- Back half of a child's two-handed remote: grips, battery compartment and closure.
- Datum: middle of the top edge on the seam; x right, y up the case, z toward the thumbs.
- Front shell: same outline, 139 x 94 mm, with a rebate inside its edge, 1.4 mm high. Its screw bosses stand at (±50, -15.5) and (±55, -77), for 2.2 mm screws.
- Circuit board: underside at z = -5.4; button presses of 1.6 N and more push it back. Its USB tongue, 10.4 mm wide, reaches the top edge.
- Cells: two AAA side by side, centred at y = -29; with contacts they need 48.4 mm. Three contact tangs, 3 x 1 mm (3 along y), push through the compartment's roof at (23.7, -29), (-23.7, -23.5) and (-23.7, -34.5).
- Door: 51 x 25 x 1.5 mm, flush, with two tabs on its upper edge, 6 mm wide and 1.8 mm long at x = ±14, and a captive 2.2 x 6.5 mm screw at y = -45.7, in a 9 mm wide ear that ends at y = -50.2. Round the screw a 7 mm boss reaches in to z = -18.8; behind it sits a retaining washer, 4.5 x 0.5 mm.
- Back: flat at z = -22, to lean on a stand; grips no deeper than 30 mm.
- Indoor use, frequent drops.
- 20,000 yearly.

Drops and a good surface suggest ABS with 2 mm walls, and the closed outline suits injection moulding in one pull. The back is flat at 22 mm. Behind each palm a swelling goes on to 26.5 mm, which gives small hands something to hold.

The cell tray is 48.4 x 22.4 mm, open to the back, with a 1.5 mm roof. Slots in the roof take the barbed tangs. A toy's battery compartment must carry polarity and voltage marks, which a plain roof would lack: so each cell's outline with a plus, a minus and "1.5 V" is sunk 0.3 mm into the roof, which leaves 1.2 mm, with the upper cell's plus toward -x and the lower cell's toward +x. The outlines are 40 x 7 mm; at a cell's full width the upper one would run into the slots for the door's tabs. Two ribs on the roof rise to the board's underside, so presses on the middle buttons go into the tray instead of bending the board.

A lip 0.92 mm thick and 1.2 mm high enters the front shell's rebate and keeps the seam aligned. Four wells bring the screw heads to 2.6 mm below the seam, so short screws do. The door lies in a recess with 0.2 mm all round. Under its screw a small pocket leaves room for the washer that keeps the screw captive. A round block, 10.6 mm across, closes that pocket. On its own it would let the wall beside the door's ear neck down to 0.5 mm, too little for a case that is often dropped, so it stands on a 13 mm step, which leaves 1.4 mm there. The step rises only 1 mm from the inside of the back: a 13 mm block of full height would be 2.7 mm thick round the screw's boss, and could leave sink marks on the back.

The model, in FreeCAD:

```python
"""Rear shell."""

import math
import FreeCAD as App
import Part
from FreeCAD import Vector

UP, DOWN = 1, -1
DRAFT = 1
PAD_WALL = 2
BACK_Z = -22
PAD_RIM = [(0, 0), (16, -0.1), (30, -0.5), (40, -1.6), (48, -4), (56.7, -10.5), (62.5, -21), (66.3, -35), (68.8, -51), (69.3, -63), (67.8, -77), (64.4, -87.3), (60.3, -92.5), (55, -94), (49, -92.2), (42.5, -87.5), (36.5, -81.3), (30, -74.5), (21, -68.4), (11, -65.6), (0, -64.7)]
PAD_FACE = [(0, -11), (14, -11), (26, -11.2), (35, -12), (42, -14), (48.5, -19), (53, -27), (56, -38), (58, -50), (58.5, -59), (58, -68), (57, -73.5), (55.7, -75.6), (54, -75.8), (51.5, -73.8), (47.5, -69.5), (42.5, -64.5), (35, -59.5), (24, -55.5), (12, -54), (0, -53.7)]
GRIP = [(0, 10, 0, 10.5, 2, 2.2), (26, 12.5, 0, 13.5, 2, 2.2), (40, 13, 0, 14.5, 2, 2.2), (62, 11.5, 0, 13.5, 2, 2.2)]
GRIP_AT, GRIP_HEADING = (46.5, -24, -12), -84
LIP_T = 0.92
LIP_H = 1.2
RADIO_TOP = -3.8
RADIO_T = 1.6
RADIO_Z = RADIO_TOP - RADIO_T
CASE_SCREWS = [(-50, -15.5), (50, -15.5), (-55, -77), (55, -77)]
DOOR_SCREW = (2.2, 6.5, 4.2, 1.83)
PILOT = 1.75
CLEAR = 2.5
RETAINER_D = 4.5
RETAINER_ROOM = 0.7
BOSS_D, CASE_WELL_D, CASE_SEAT_Z = 4.8, 4.8, -2.6
USB_W, USB_DEPTH = 11, 6.9  # takes the board's tongue with its USB Micro-B socket
AAA_PITCH = 11
TRAY_Y, TRAY_L, TRAY_W, TRAY_TOP, TRAY_WALL = -29, 48.4, 22.4, -9.7, 1.5
DOOR_T, DOOR_LAP, DOOR_PLAY, DOOR_EAR, DOOR_BOSS_D, TAB_X, TAB_W, TAB_L = 1.5, 1.3, 0.2, 4.2, 7, 14, 6, 1.8
TANG_W = 3
TANG_T = 1
# Marks in the tray's roof: length and width of a cell's outline, line width, depth; and the signs of "1.5 V"
MARK_L, MARK_W, MARK_LINE, MARK_DEPTH = 40, 7, 0.6, 0.3
VOLTS = [
    [(-4.2, -2), (-3.6, -2), (-3.6, 2), (-4.1, 2), (-5, 1.2), (-4.7, 0.75), (-4.2, 1.2)],
    [(-3.1, -2), (-2.5, -2), (-2.5, -1.4), (-3.1, -1.4)],
    [(-2, -2), (0.2, -2), (0.2, 0.3), (-1.4, 0.3), (-1.4, 1.4), (0.2, 1.4), (0.2, 2), (-2, 2), (-2, -0.3), (-0.4, -0.3), (-0.4, -1.4), (-2, -1.4)],
    [(1.4, 2), (2.6, -2), (3.2, -2), (4.4, 2), (3.75, 2), (2.9, -0.9), (2.05, 2)],
]


def spline(points, ways, parameters):
    """A cubic spline edge through points at the given parameters; ways are its derivatives at the two ends."""
    steps = [b - a for a, b in zip(parameters, parameters[1:])]
    rates = [(b - a) * (1 / h) for a, b, h in zip(points, points[1:], steps)]
    last = len(points) - 1
    # Slopes at the points, for a curvature without jumps
    slopes, gains = [ways[0]], [0]
    for i in range(1, last):
        g, h = steps[i - 1], steps[i]
        pivot = 2 * (g + h) - h * gains[-1]
        slopes.append(((rates[i - 1] * h + rates[i] * g) * 3 - slopes[-1] * h) * (1 / pivot))
        gains.append(g / pivot)
    slopes.append(ways[1])
    for i in range(last - 1, 0, -1):
        slopes[i] = slopes[i] - slopes[i + 1] * gains[i]
    poles = [points[0], points[0] + slopes[0] * (steps[0] / 3)]
    for i in range(1, last):
        g, h = steps[i - 1], steps[i]
        poles.append(points[i] + (slopes[i] * (g + h) + (slopes[i + 1] - rates[i] * 3) * g) * (1 / 3))
    poles += [points[-1] - slopes[-1] * (steps[-1] / 3), points[-1]]
    curve = Part.BSplineCurve()
    curve.buildFromPolesMultsKnots(poles, [4] + [1] * (last - 1) + [4], [float(u) for u in parameters], False, 3)
    return curve.toShape()


def arch(x, half, high, full, base, slope):
    """Half a superellipse across X, standing on z = base; its sides lean in by slope, the draft."""
    rise = high - base
    lean = min(slope * abs(rise), 0.6 * half)
    turns = [k * math.pi / 400 for k in range(401)]
    ups = [abs(math.sin(t)) ** (2 / full) if 0 < k < 400 else 0 for k, t in enumerate(turns)]
    fine = [Vector(x, (half - lean * u) * math.copysign(abs(math.cos(t)) ** (2 / full), math.cos(t)), base + rise * u) for t, u in zip(turns, ups)]
    run = [0]
    for a, b in zip(fine, fine[1:]):
        run.append(run[-1] + (b - a).Length)
    points, i = [fine[0]], 0
    for k in range(1, 12):
        s = run[-1] * k / 12
        while run[i + 1] <= s:
            i += 1
        points.append(fine[i] + (fine[i + 1] - fine[i]) * ((s - run[i]) / (run[i + 1] - run[i])))
    points.append(fine[-1])
    ways = [Vector(0, -lean, way * rise).normalize() * (run[-1] / 12) for way in (1, -1)]
    return Part.Wire([spline(points, ways, list(range(13))), Part.LineSegment(points[-1], points[0]).toShape()])


def rounded(row, depth, how):
    """Rows that close an end over depth: a "dome", or "flat" with an edge of that radius."""
    x, half, high, *rest = row
    shares = (0.15, 0.3, 0.45, 0.6, 0.72, 0.82, 0.9, 0.96, 0.99, 1)
    size = lambda whole, f: whole * f if how == "dome" else whole - abs(depth) * (1 - f)
    return [(x + depth * (1 - math.sqrt(1 - f * f)), size(half, f), size(high, f), *rest) for f in shares]


def even(rows, count=26):
    """Rows at even steps, on curves that pass through the given ones without overshoot."""
    steps = [math.hypot(b[0] - a[0], max(abs(b[1] - a[1]), abs(b[2] - a[2]))) for a, b in zip(rows, rows[1:])]
    rates = [[(v - u) / h for u, v in zip(a, b)] for a, b, h in zip(rows, rows[1:], steps)]
    slopes = [rates[0], *([2 * p * q / (p + q) if p * q > 0 else 0 for p, q in zip(a, b)] for a, b in zip(rates, rates[1:])), rates[-1]]
    out = []
    for i in range(count):
        s, k = i * sum(steps) / (count - 1), 0
        while k < len(steps) - 1 and s > steps[k]:
            s, k = s - steps[k], k + 1
        t, h = s / steps[k], steps[k]
        out.append([(1 + 2 * t) * (1 - t) ** 2 * a + t * (1 - t) ** 2 * h * p + t * t * (3 - 2 * t) * b + t * t * (t - 1) * h * q for a, b, p, q in zip(rows[k], rows[k + 1], slopes[k], slopes[k + 1])])
    return out


def neighbours(rows):
    return [(rows[max(k - 1, 0)], rows[min(k + 1, len(rows) - 1)]) for k in range(len(rows))]


def body(rows, side, wall=0, start=None, end=None, heading=90):
    """The half of a smooth body that lies above or below the seam; with wall, the room inside it."""
    rows = [(r[0], r[1], r[2 if side == UP else 3], r[4 if side == UP else 5]) for r in rows]
    flare = lambda a, b: math.hypot(1, abs(b[1] - a[1]) / (b[0] - a[0]))
    rows = [(r[0], r[1] - wall * flare(a, b), r[2] - wall * math.hypot(1, (b[2] - a[2]) / (b[0] - a[0])), *r[3:]) for r, (a, b) in zip(rows, neighbours(rows))]
    if start:
        rows = rounded((rows[0][0] + wall, *rows[0][1:]), start[0] - wall, start[1]) + rows[1:]
    if end:
        rows = rows[:-1] + rounded((rows[-1][0] - wall, *rows[-1][1:]), wall - end[0], end[1])[::-1]
    rows, base, slope = even(rows), -0.3 * side if wall else 0, math.tan(math.radians(1.5))
    arches = [arch(x, half, side * high, full, base, slope * min(flare(a, b), 4)) for (x, half, high, full), (a, b) in zip(rows, neighbours(rows))]
    return Part.makeLoft(arches, True, False, False, 8).rotated(Vector(0, 0, 0), Vector(0, 0, 1), heading)


def placed(shape, *spots):
    """Copies of shape, one at each spot (x, y)."""
    return [shape.translated(Vector(x, y, 0)) for x, y in spots]


def pin(d, root, tip, draft=DRAFT):
    """A drafted round about Z, d across at its tip and wider at its root."""
    return Part.makeCone(d / 2 + (tip - root) * math.tan(math.radians(draft)), d / 2, tip - root, Vector(0, 0, root))


def pilot_hole(d, mouth, bottom):
    """A cored hole for a thread-forming screw, with its lead-in."""
    r, taper = d / 2 + 0.02, (bottom - mouth) * math.tan(math.radians(0.6))
    corners = [(0, mouth - 0.1), (r + 0.25, mouth - 0.1), (r, mouth + 0.2), (r - taper, bottom), (0, bottom)]
    section = Part.makePolygon([Vector(x, 0, z) for x, z in corners + corners[:1]])
    return Part.Face(section).revolve(Vector(0, 0, 0), Vector(0, 0, 1), 360)


def rectangle(length, width, radius, z):
    """A rectangle about Z at height z, with its corners rounded if there is a radius."""
    x, y = length / 2, width / 2
    if not radius:
        return Part.makePolygon([Vector(x, y, z), Vector(-x, y, z), Vector(-x, -y, z), Vector(x, -y, z), Vector(x, y, z)])
    x, y = x - radius, y - radius
    centres = [(x, y), (-x, y), (-x, -y), (x, -y)]
    arcs = [Part.makeCircle(radius, Vector(u, v, z), Vector(0, 0, 1), 90 * k, 90 * k + 90) for k, (u, v) in enumerate(centres)]
    edges = []
    for a, b in zip(arcs, arcs[1:] + arcs[:1]):
        edges += [a, Part.LineSegment(a.Vertexes[-1].Point, b.Vertexes[0].Point).toShape()]
    return Part.Wire(edges)


def tapered(length, width, root, tip, radius=0, draft=DRAFT):
    """A drafted block about Z, length by width at its root and smaller at its tip."""
    inset = abs(tip - root) * math.tan(math.radians(draft))
    small = rectangle(length - 2 * inset, width - 2 * inset, radius - inset if radius else 0, tip)
    return Part.makeLoft([rectangle(length, width, radius, root), small], True, True)


RIM_RUN = [0]
for a, b in zip(PAD_RIM, PAD_RIM[1:]):
    RIM_RUN.append(RIM_RUN[-1] + math.dist(a, b))


def half_contour(points, z, hand):
    return spline([Vector(hand * x, y, z) for x, y in points], [Vector(hand, 0, 0), Vector(-hand, 0, 0)], RIM_RUN)


def contour(points, z):
    """A closed, symmetric outline at height z from the points of its right half."""
    return Part.Wire([half_contour(points, z, hand) for hand in (1, -1)])


def rim(inset):
    """The outline at the seam, drawn in by inset."""
    edge = half_contour(PAD_RIM, 0, 1)
    ways = [edge.tangentAt(u) for u in RIM_RUN]
    return [(x + inset * way.y if x else 0, y - inset * way.x) for (x, y), way in zip(PAD_RIM, ways)]


def pad(top, wall=0):
    """One half of the case, rolling over from the seam to its flat face at z = top; with wall, the room inside it."""
    first = math.radians(5)
    high = top - math.copysign(wall, top)
    edge = rim(wall)
    contours = []
    for k in range(10):
        angle = first + (math.pi / 2 - first) * k / 9
        inward, rise = 1 - math.cos(angle) / math.cos(first), (math.sin(angle) - math.sin(first)) / (1 - math.sin(first))
        contours.append(contour([(x + (u - x) * inward, y + (v - y) * inward) for (x, y), (u, v) in zip(edge, PAD_FACE)], high * rise))
    return Part.makeLoft(contours, True, False, False, 8)


def rim_band(inset, low, high, taper=0.02):
    """The seam's outline drawn in by inset, from low to high, with draft."""
    return Part.makeLoft([contour(rim(inset), low), contour(rim(inset + taper), high)], True, True)


DOOR_Z = BACK_Z + DOOR_T
DOOR_L, DOOR_W = TRAY_L + 2 * DOOR_LAP, TRAY_W + 2 * DOOR_LAP
DOOR_SCREW_Y, DOOR_SEAT_Z = TRAY_Y - DOOR_W / 2 - DOOR_EAR, BACK_Z + 2
DOOR_BOSS_Z = DOOR_SEAT_Z + 1.2
TRAY_ROOF = TRAY_TOP + TRAY_WALL
TANG_X = TRAY_L / 2 - TANG_T / 2
TANGS = [(TANG_X, TRAY_Y), (-TANG_X, TRAY_Y + AAA_PITCH / 2), (-TANG_X, TRAY_Y - AAA_PITCH / 2)]


def door_recess(grow, low, high):
    """The door's outline, with the ear for its screw, from low to high."""
    up = Vector(0, 0, high - low)
    plate = Part.Face(rectangle(DOOR_L + 2 * grow, DOOR_W + 2 * grow, 2 + grow, low)).extrude(up)
    r, y = DOOR_BOSS_D / 2 + 1 + grow, DOOR_SCREW_Y
    a, b, c, d = Vector(-r, y + 6, low), Vector(-r, y, low), Vector(r, y, low), Vector(r, y + 6, low)
    ear = Part.Wire([
        Part.LineSegment(a, b).toShape(),
        Part.Arc(b, Vector(0, y - r, low), c).toShape(),
        Part.LineSegment(c, d).toShape(),
        Part.LineSegment(d, a).toShape(),
    ])
    return plate.translated(Vector(0, TRAY_Y, 0)).fuse(Part.Face(ear).extrude(up)).removeSplitter()


def grips(wall=0):
    x, y, z = GRIP_AT
    right = body(GRIP, DOWN, wall, (14, "dome"), (17, "dome"), GRIP_HEADING).translated(Vector(x, y, z))
    left = body(GRIP, DOWN, wall, (14, "dome"), (17, "dome"), 180 - GRIP_HEADING).translated(Vector(-x, y, z))
    return [right, left]


def rear_skin():
    return pad(BACK_Z).multiFuse(grips()).removeSplitter()


def rear_room():
    """All that is hollow in the rear shell.."""
    room = pad(BACK_Z, PAD_WALL).multiFuse(grips(PAD_WALL)).removeSplitter()
    # Cell tray, with the boss for the door's screw and two rests under the board
    solid = placed(tapered(TRAY_L + 2 * TRAY_WALL + 0.5, TRAY_W + 2 * TRAY_WALL + 0.5, BACK_Z, TRAY_ROOF, 2), (0, TRAY_Y))
    solid += placed(tapered(DOOR_L + 3.4, DOOR_W + 3.4, BACK_Z, DOOR_Z + TRAY_WALL, 3), (0, TRAY_Y))
    solid += placed(tapered(9, 1.7, TRAY_ROOF - 0.5, RADIO_Z, 0.7), (0, TRAY_Y - 7), (0, TRAY_Y + 9))
    solid += placed(pin(BOSS_D + 0.4, BACK_Z, DOOR_SEAT_Z + DOOR_SCREW[1] + 2.2), (0, DOOR_SCREW_Y))
    solid += placed(pin(DOOR_BOSS_D + 3.6, BACK_Z, DOOR_BOSS_Z + RETAINER_ROOM + TRAY_WALL), (0, DOOR_SCREW_Y))
    # A low, wider step backs the edge of the recess round the door's ear
    solid += placed(pin(DOOR_BOSS_D + 6, BACK_Z, DOOR_Z + TRAY_WALL), (0, DOOR_SCREW_Y))
    for shape in solid:
        room = room.cut(shape)
    # Slots that the door's tabs hook into
    slot = tapered(TAB_W + 1.2, 2 * TAB_L + 2.2, TRAY_ROOF + 0.5, DOOR_Z - DOOR_PLAY)
    room = room.multiFuse(placed(slot, *[(x, TRAY_Y + DOOR_W / 2 + 0.3) for x in (-TAB_X, TAB_X)])).removeSplitter()
    for shape in placed(pin(CASE_WELL_D + 2.8, BACK_Z - 5, 0.5, 0.6), *CASE_SCREWS):
        room = room.cut(shape)
    return room


def usb_notch():
    return tapered(USB_W + 0.3, 8, LIP_H + 0.5, -USB_DEPTH)


def rear_lip():
    return rim_band(PAD_WALL - LIP_T, 0, LIP_H).cut(rim_band(PAD_WALL, 0, LIP_H, -0.02))


def cell_marks():
    """Each cell's outline with its plus, its minus and "1.5 V", sunk into the tray's roof and read from the back."""
    height = MARK_DEPTH + 0.2
    bar = lambda x, y, length, width: Part.makeBox(length, width, height, Vector(x - length / 2, y - width / 2, 0))
    marks = []
    # The upper cell's plus lies toward the case's -x, the lower cell's toward +x
    for hand in (1, -1):
        y = hand * AAA_PITCH / 2
        marks.append(bar(0, y, MARK_L, MARK_W).cut(bar(0, y, MARK_L - 2 * MARK_LINE, MARK_W - 2 * MARK_LINE)))
        for sign in VOLTS:
            outline = Part.makePolygon([Vector(u, y + v, 0) for u, v in sign + sign[:1]])
            marks.append(Part.Face(outline).extrude(Vector(0, 0, height)))
        marks.append(bar(hand * (MARK_L / 2 + 0.5), y, 1.4, 2.6))
        marks += [bar(x, y, 3, MARK_LINE) for x in (-15, 15)]
        marks.append(bar(hand * 15, y, MARK_LINE, 3))
    marks = marks[0].multiFuse(marks[1:]).removeSplitter()
    place = App.Placement(Vector(0, TRAY_Y, TRAY_TOP + MARK_DEPTH), App.Rotation(Vector(0, 1, 0), 180))
    return marks.transformed(place.toMatrix())


def rear_openings():
    """The cell tray, the door's recess and the screw wells.."""
    recess = door_recess(DOOR_PLAY, BACK_Z - 0.5, DOOR_Z)
    grow = 2 * (TRAY_TOP - BACK_Z) * math.tan(math.radians(0.6))
    openings = placed(tapered(TRAY_L + grow, TRAY_W + grow, BACK_Z, TRAY_TOP, 0.8, 0.6), (0, TRAY_Y))
    tang = Part.makeBox(TANG_T, TANG_W + 0.1, TRAY_WALL + 0.5, Vector(-TANG_T / 2, -(TANG_W + 0.1) / 2, TRAY_TOP - 0.2))
    openings += placed(tang, *TANGS)
    openings.append(cell_marks())
    openings += placed(pin(DOOR_BOSS_D + 0.6, BACK_Z + 0.5, DOOR_BOSS_Z), (0, DOOR_SCREW_Y))
    openings += placed(pin(RETAINER_D + 0.5, DOOR_BOSS_Z - 0.1, DOOR_BOSS_Z + RETAINER_ROOM), (0, DOOR_SCREW_Y))
    openings += placed(pilot_hole(PILOT, DOOR_BOSS_Z + RETAINER_ROOM, DOOR_SEAT_Z + DOOR_SCREW[1] + 0.8), (0, DOOR_SCREW_Y))
    openings += placed(pin(CASE_WELL_D, BACK_Z - 5, CASE_SEAT_Z, 0.6), *CASE_SCREWS)
    openings += placed(pin(CLEAR, CASE_SEAT_Z - 0.5, 0.5), *CASE_SCREWS)
    return recess.multiFuse(openings).removeSplitter()


shell = rear_skin().cut(rear_room())
shell = shell.fuse(rear_lip()).removeSplitter()
shell = shell.cut(usb_notch())
shell = shell.cut(rear_openings())

result = shell.removeSplitter()
Part.show(result)
```
